A two-bladed folding propeller needs a hub that bolts to its motor. Datum: the motor's top face, z up.

- Motor face 28 in diameter, two M3 threads 9 mm either side of the axis. The shaft's head, 12 across and 2 high, stands up in the middle and centres the hub.
- Blade pivots 17 mm either side of the axis, at right angles to the line of the M3 threads. Each blade turns on a steel bush, 10 outside, held by an M5 screw from above through a cap plate.
- The bush's lower end is at z 8.5, the cap's underside at z 18.8.
- Blade eyes: 24 across, 7 thick, underside at z 10.5. From each eye a flat-sided neck, 23 wide and 4.3 thick at the eye's mid-height, runs out to 14 mm from the pivot.
- Each blade pulls outward with 1,700 N at 6,500 rpm.
- Blades fold up to 90 degrees each way and must not swing on past that.
- Outdoors; 480 a year.

The blades' pull governs. I mill the hub from 6061: a 28 mm round body with an 18 mm wide arm to each pivot, 8.5 mm thick. Across the M5 thread and the bush's seat about 103 mm² is left, so 1,700 N gives 17 MPa of plain tension. The pull acts at the eye's mid-height, z 14, which is 8.5 mm above the centre of that section. If the cap carried none of it, the 14.5 N·m of bending would add 116 MPa at the arm's top. That makes about 132 MPa, half of the 275 MPa at which 6061 in temper T6 yields.

Each bush sits 1.5 mm deep in a 10.1 mm seat, which takes side load off the screw. Below the seat the thread runs on through the arm, 7 mm long. Fillets of 4.2 mm join arms and body.

Between the blade eyes a spine 11 mm wide rises to 0.5 mm below the cap. Its sides are hollowed to a 12.1 mm radius about each pivot, which leaves 9.8 mm at the middle and clears the eyes by 0.1 mm. Towards its ends the sides stay flat, 11.5 mm from the pivots. The necks' sides lie at 11.5 mm too, so they meet the spine and the blades stop at 90. A straight spine 9.8 mm wide would clear the eyes as well, but it would stand 0.6 mm off the necks and let the blades swing about 2.6 degrees past 90. The two M3 screws go down through it in 6 mm counterbores. Underneath, a 12.05 mm recess fits over the shaft's head and centres the hub.

The model, in CadQuery:

```python
"""Propeller hub. The motor's top face, the brief's datum, is at z = 31.5 here."""

import cadquery as cq

MOTOR_TOP = 31.5
SHAFT_TOP = MOTOR_TOP + 2
HEAD_D = 12
CROWN_D = 28
HUB_TOP = 41.5
HUB_W = 18
HUB_SCREW_Y = 9
BLADE_X = 17
ROOT_W = 24
ROOT_T = 7
NECK_W = 23
BLADE_THREAD = 5
BLADE_BUSH = 10
BUSH_SEAT = 1.5
THRUST_T = 0.5
DISC_FITTED = 0.8
ROOT_Z = HUB_TOP + THRUST_T + ROOT_T / 2
DISC_Z = ROOT_Z + ROOT_T / 2 + THRUST_T
CAP_Z = DISC_Z + DISC_FITTED
HUB_T = 8.5
HUB_SEAT = MOTOR_TOP + 6.5
SPINE_TOP = CAP_Z - 0.5


def level(z):
    return cq.Workplane("XY", origin=(0, 0, z))


HUB_SCREWS = [(0, -HUB_SCREW_Y), (0, HUB_SCREW_Y)]
BLADE_PINS = [(-BLADE_X, 0), (BLADE_X, 0)]

crown = level(MOTOR_TOP).circle(CROWN_D / 2).extrude(HUB_TOP - MOTOR_TOP)

# the inside corners, where the arms meet the crown, are rounded
arms = (
    level(HUB_TOP - HUB_T)
    .circle(CROWN_D / 2)
    .extrude(HUB_T)
    .union(level(HUB_TOP - HUB_T).slot2D(2 * BLADE_X + HUB_W, HUB_W).extrude(HUB_T))
    .edges("|Z")
    .filter(lambda e: abs(e.Center().x) < CROWN_D / 2)
    .fillet(4.2)
)

# the spine stops the blades when they fold
spine_h = SPINE_TOP - HUB_TOP
spine = (
    level(HUB_TOP)
    .circle(CROWN_D / 2)
    .extrude(spine_h)
    # its flat sides meet the necks at 90 degrees
    .intersect(level(HUB_TOP).rect(2 * BLADE_X - NECK_W, CROWN_D).extrude(spine_h))
    # room for the eyes
    .cut(level(HUB_TOP).pushPoints(BLADE_PINS).circle(ROOT_W / 2 + 0.1).extrude(spine_h))
)

result = (
    crown.union(arms)
    .union(spine)
    .copyWorkplane(level(MOTOR_TOP))
    .circle((HEAD_D + 0.05) / 2)
    .cutBlind(SHAFT_TOP + 0.2 - MOTOR_TOP)
    .copyWorkplane(level(SPINE_TOP))
    .pushPoints(HUB_SCREWS)
    .cboreHole(3.4, 6, SPINE_TOP - HUB_SEAT)
    .copyWorkplane(level(HUB_TOP))
    .pushPoints(BLADE_PINS)
    .cboreHole(BLADE_THREAD, BLADE_BUSH + 0.1, BUSH_SEAT)
)
```
